Each foot of a shuffling toy dinosaur has one driven wheel in the heel. Design the wheel body that joins gear drive, axle and tyre. Datum: the seam of the foot's two halves at z = 0 on the axle, z toward the outside of the foot.

1. A pinion of 18 teeth, module 0.5, 20 degrees, turns 13.5 mm away and drives at half its speed. It reaches from z = -4 to 1.5, and a larger gear beside it starts at z = -4.
2. The axle is a steel pin, 3 mm across and 35 long, that turns with the wheel in the foot.
3. The rubber tyre is 24 mm across and 8 wide, centred at z = 7. Unstretched it is 13.65 mm inside, with six grooves 1.9 mm wide.
4. Torque is 0.034 N m running and 0.13 with the motor stalled. About 2 N rests on the wheel.
5. Hard indoor floors, some dust.

120,000 are needed each year.

Gear and tyre seat become one acetal moulding, so that no joint between them has to carry the torque. Half the pinion's speed means 36 teeth. Stalled, a tooth carries 0.13 / 0.009 = 14 N, about 27 MPa on a face of 2.8 mm, so nothing needs to slip.

The pinion runs on past the gear face to z = 1.5, and its tips come within 8.5 mm of the axle. The collar between gear and tyre is therefore 8.1 mm in radius: it clears the pinion and still gives the tyre a shoulder.

The tyre is stretched onto a 14 mm seat, and six ribs engage its grooves, because friction alone would let it creep.

A solid body would sink as it cools. A ring-shaped hollow from the outer end leaves a hub and a rim of about 1.4 and 1.8 mm. The bore grips the axle only over its first 6 mm, beside the gear, and is wider beyond. The teeth lie in the core of the mould, and a pin gate feeds the flat face.

The part in CadQuery (millimetres):

```python
"""Drive wheel."""

import math
import cadquery as cq

MODULE = 0.5
OUTPUT = 36
BACKLASH = 0.12
FACE = 3
AXLE = 3
TIGHT = 0.09
TYRE_SEAT = 14


def polar(r, a):
    return (r * math.cos(a), r * math.sin(a))


def involute(r, base):
    return math.sqrt(max(r * r / base / base - 1, 0)) - math.acos(min(base / r, 1))


def teeth(count, thinner, z0, z1):
    """Involute teeth of 20 degrees."""
    pitch = MODULE * count / 2
    base, root, tip = pitch * math.cos(math.radians(20)), pitch - MODULE * 1.25, pitch + MODULE
    half = (MODULE * math.pi / 2 - thinner) / 2 / pitch + involute(pitch, base)
    radii = (base, (base + tip) / 2, tip)
    outline = cq.Workplane("XY", origin=(0, 0, z0))
    for k in range(count):
        a = 2 * math.pi * k / count
        rising = [polar(r, a - half + involute(r, base)) for r in radii]
        falling = [polar(r, a + half - involute(r, base)) for r in reversed(radii)]
        start = polar(root, a - half)
        outline = outline.moveTo(*start) if k == 0 else outline.lineTo(*start)
        outline = (
            outline.lineTo(*rising[0])
            .threePointArc(rising[1], rising[2])
            .lineTo(*falling[0])
            .threePointArc(falling[1], falling[2])
            .lineTo(*polar(root, a + half))
        )
    return outline.close().extrude(z1 - z0)


def lathe(outline):
    """An outline of (radius, z) turned about an upright axis."""
    return cq.Workplane("XZ").polyline(outline).close().revolve(360, (0, 0, 0), (0, 1, 0))


# Six ribs that carry the torque from wheel to tyre.
splines = (
    cq.Workplane("XY", origin=(0, 0, 3))
    .polarArray(TYRE_SEAT / 2, 0, 360, 6)
    .rect(1.6, 1.8)
    .extrude(10.4 - 3, taper=0.55)
)

r = (AXLE - TIGHT) / 2
body = lathe([
    (0, -0.2), (8.1, -0.2), (7.95, 3), (TYRE_SEAT / 2 + 0.06, 3),
    (TYRE_SEAT / 2 - 0.06, 10.6), (TYRE_SEAT / 2 - 0.4, 11), (0, 11),
])
groove = lathe([(3, 11.1), (3.15, 0), (5.15, 0), (5.3, 11.1)])
bore = lathe([
    (0, -FACE), (r + 0.2, -FACE), (r, 0.3 - FACE), (r, 3),
    (r + 0.2, 3.3), (r + 0.32, 11), (0, 11),
])

result = (
    teeth(OUTPUT, BACKLASH, -FACE, -0.2)
    .union(body)
    .union(splines)
    .cut(groove)
    .cut(bore)
)
```
